Round the foot of an autonomous carrier runs a band that takes scuffs and knocks and carries the lower edge of the body panels. The body's plan has corner centres at (±413, ±205) mm; distances below are outward from these, heights from the floor. A steel base plate ends at 142, its underside 38 high, with M4 threads 136 out at x = ±150 and ±380 on the sides and y = ±140 at the ends. Panels 1.5 mm thick, outer face at 150, start 63.5 high; their M4 screws come in 70 high at x = 0 and ±338, y = ±125, the middle of each corner and, at the rear, y = ±80. A battery slides out at the rear 82 high. Stay at least 25 above the floor and within 20 of the panels' face. Sixty a year.

The same section is wanted all the way round, so an extruded 6063 profile, bent to the plan, does everything in one piece of about 3.4 m. Its die is cheap beside a mould for a ring 1,158 × 742 mm.

The section has three parts. A flange 5 mm thick lies under the base plate, with twelve 4.5 mm holes. A leg 5 mm thick rises to 77 mm, 5 mm below the battery's path; its face at 148.5 backs the panels and has sixteen M4 threads. A hollow bead with 2.5 mm walls bulges to 166, 16 mm proud of the panels, so that knocks meet it first. Its underside is 30 mm above the floor.

The ring starts and ends in the middle of the back with a 0.6 mm gap, on a straight where the ends line up easily. Bending at 150 mm stretches the outermost metal by about 12%, which is too much for this alloy in T6, where only 8% is sure. So the profile is bent in T4, which is good for 14%, and aged to T6 afterwards; the margin is small and is to be proved on the first lengths. Powder coat finishes it.

CAD program (CadQuery, mm):

```python
"""Bumper."""

import math
import cadquery as cq

CLEAR = {2.5: 2.9, 3: 3.4, 4: 4.5, 5: 5.5, 6: 6.6, 8: 9, 10: 11}
CORNER_X, CORNER_Y = 413, 205  # centres of the round corners; radii of the body are measured from them
BODY_R = 150
PANEL_T = 1.5
PANEL_LEVELS = (63.5, 88, 140, 190, 241, 276.5)
PANEL_SCREW_Z = (70, 270)
SIDE_SCREW_X, END_SCREW_Y = (-338, 0, 338), (-125, 125)
DOOR_SCREW_Y = (-80, 80)
BASE_Z = 38
RIM_LEG_R = 143.5
RIM_GAP = 0.6
BUMPER_R, BUMPER_Z, BUMPER_FLANGE_R, BUMPER_FLANGE_T, BUMPER_SCREW_R = 166, 30, 130, 5, 136


def grid(length, width):
    return [(x * length / 2, y * width / 2) for x in (-1, 1) for y in (-1, 1)]


ROOT2 = math.sqrt(2)


def edge_screws(radius):
    return ([(x, side * (CORNER_Y + radius)) for x in (-380, -150, 150, 380) for side in (-1, 1)]
            + [(side * (CORNER_X + radius), y) for y in (-140, 140) for side in (-1, 1)])


BUMPER_SCREWS = edge_screws(BUMPER_SCREW_R)


def ring_path(radius, gap=RIM_GAP):
    """A line round the body that starts and ends in the middle of its back."""
    x, y = CORNER_X + radius, CORNER_Y + radius
    return (
        cq.Workplane("XY")
        .moveTo(x, gap / 2)
        .lineTo(x, CORNER_Y).tangentArcPoint((-radius, radius))
        .lineTo(-CORNER_X, y).tangentArcPoint((-radius, -radius))
        .lineTo(-x, -CORNER_Y).tangentArcPoint((radius, -radius))
        .lineTo(CORNER_X, -y).tangentArcPoint((radius, radius))
        .lineTo(x, -gap / 2)
        .wire()
    )


def on_body(x, y, z):
    """A plane on the outside of the body at a point of a side, an end or a corner; its normal points out."""
    out = cq.Vector(x - max(-CORNER_X, min(CORNER_X, x)), y - max(-CORNER_Y, min(CORNER_Y, y)), 0).normalized()
    return cq.Plane(origin=(x, y, z), xDir=(-out.y, out.x, 0), normal=out.toTuple())


def skin_screws(z):
    """Where the panels are screwed on, but for the two screws nearest the middle of the back."""
    slant = BODY_R / ROOT2
    points = ([(x, side * (CORNER_Y + BODY_R)) for side in (-1, 1) for x in SIDE_SCREW_X]
              + [(side * (CORNER_X + BODY_R), y) for side in (-1, 1) for y in END_SCREW_Y]
              + grid(2 * (CORNER_X + slant), 2 * (CORNER_Y + slant)))
    return [on_body(x, y, z) for x, y in points]


def door_screws(z):
    return [on_body(CORNER_X + BODY_R, y, z) for y in DOOR_SCREW_Y]


LEG_R = BODY_R - PANEL_T
RIM_WALL = 2.5


def bumper_section():
    """The hollow profile, drawn in (radius, z) at the start of the ring."""
    lip, under_plate = PANEL_LEVELS[0] - 0.5, BASE_Z - BUMPER_FLANGE_T
    return (
        cq.Workplane(cq.Plane(origin=(CORNER_X, RIM_GAP / 2, 0), xDir=(1, 0, 0), normal=(0, -1, 0)))
        .polyline([(BODY_R + 4, BUMPER_Z), (RIM_LEG_R, BUMPER_Z), (RIM_LEG_R - 2, under_plate),
                   (BUMPER_FLANGE_R, under_plate), (BUMPER_FLANGE_R, BASE_Z), (RIM_LEG_R, BASE_Z),
                   (RIM_LEG_R, lip + 14), (LEG_R, lip + 14), (LEG_R, lip), (BODY_R + 2, lip)])
        .threePointArc((BUMPER_R, 46), (BODY_R + 4, BUMPER_Z))
        .close()
        .polyline([(BODY_R + 4, BUMPER_Z + RIM_WALL), (LEG_R, BUMPER_Z + RIM_WALL),
                   (LEG_R, lip - RIM_WALL), (BODY_R + 2, lip - RIM_WALL)])
        .threePointArc((BUMPER_R - RIM_WALL, 46), (BODY_R + 4, BUMPER_Z + RIM_WALL))
        .close()
    )


def make_bumper():
    bumper = bumper_section().sweep(ring_path(BODY_R))
    bumper = bumper.cut(
        cq.Workplane("XY", origin=(0, 0, BASE_Z - BUMPER_FLANGE_T))
        .pushPoints(BUMPER_SCREWS)
        .circle(CLEAR[4] / 2)
        .extrude(BUMPER_FLANGE_T)
    )
    for plane in skin_screws(PANEL_SCREW_Z[0]) + door_screws(PANEL_SCREW_Z[0]):
        bumper = bumper.cut(cq.Workplane(plane).circle(4 / 2).extrude(-8))
    return bumper


result = make_bumper()
```
